We need the left of two parallel members that form the upper arm of a classroom robot arm. Only the right one is driven; a cross web brings this one along.

From the shoulder axis, measured along the arm:
- 0 mm: swings freely on an M3 screw fixed in the turret.
- 25 and 60 mm: tabs of the web, 6 mm long and 3 mm thick, on the centre line.
- 48 mm: an M3 screw into a nut in the web, also on the centre line.
- 80 mm: elbow. The forearm swings on the outer face about an M3 screw held in this part.

Arm, gripper and load make 0.071 N m at the shoulder with the arm level; assume that this member might carry all of it. Play at the shoulder should be about 0.2 mm. It is used indoors and rebuilt often. Quantity 3,000 a year, no tooling.

The two pivots ask for different holes. The shoulder screw is fixed elsewhere, so the arm runs on it with a 3.2 mm hole. The elbow screw is held here, so it cuts its own thread in a 2.6 mm hole and needs no nut.

The piece is a straight bar with round ends, laser-cut from 3 mm acrylic. Its 11 mm width puts 5.5 mm around the centre of the threaded hole and leaves 3.85 mm on each side of the 6.3 x 3.3 mm web slots.

The slot at 25 mm is the weakest section. Even with the whole load on this arm, the moment at its near end is about 0.071 x 58/80 = 0.051 N m. The section modulus is 59 mm³, so the stress is 0.9 MPa. The web's screw passes through a 3.3 mm hole.

The part in CadQuery (millimetres):

```python
"""Left upper arm."""

import cadquery as cq

T = 3
PLAY = 0.3  # in slots and screw holes: takes the sheet's tolerance and the cut's 0.1
M3 = 3
CLEAR = M3 + PLAY
PIVOT_PLAY = 0.2
PIVOT = M3 + PIVOT_PLAY
PILOT = 2.6  # a plain M3 screw cuts its own shallow thread, whose friction locks it
BAR = 80
UPPER_W = 11
WEB_TAB = 6
WEB_TABS = (25, 60)
WEB_SCREW_LEFT = 48


def holes(d, *points):
    return cq.Workplane("XY").pushPoints(points).circle(d / 2).extrude(T)


def slots(w, h, *points):
    """Slots that take tabs of w x h."""
    return cq.Workplane("XY").pushPoints(points).rect(w + PLAY, h + PLAY).extrude(T)


def bar(start, end, width):
    return (
        cq.Workplane("XY")
        .center((start + end) / 2, 0)
        .slot2D(end - start + width, width)
        .extrude(T)
    )


def upper_arm(web_screw):
    return (
        bar(0, BAR, UPPER_W)
        .cut(slots(WEB_TAB, T, *[(x, 0) for x in WEB_TABS]))
        .cut(holes(CLEAR, (web_screw, 0)))
        .cut(holes(PILOT, (BAR, 0)))
    )


arm = upper_arm(WEB_SCREW_LEFT).cut(holes(PIVOT, (0, 0)))

result = arm
```
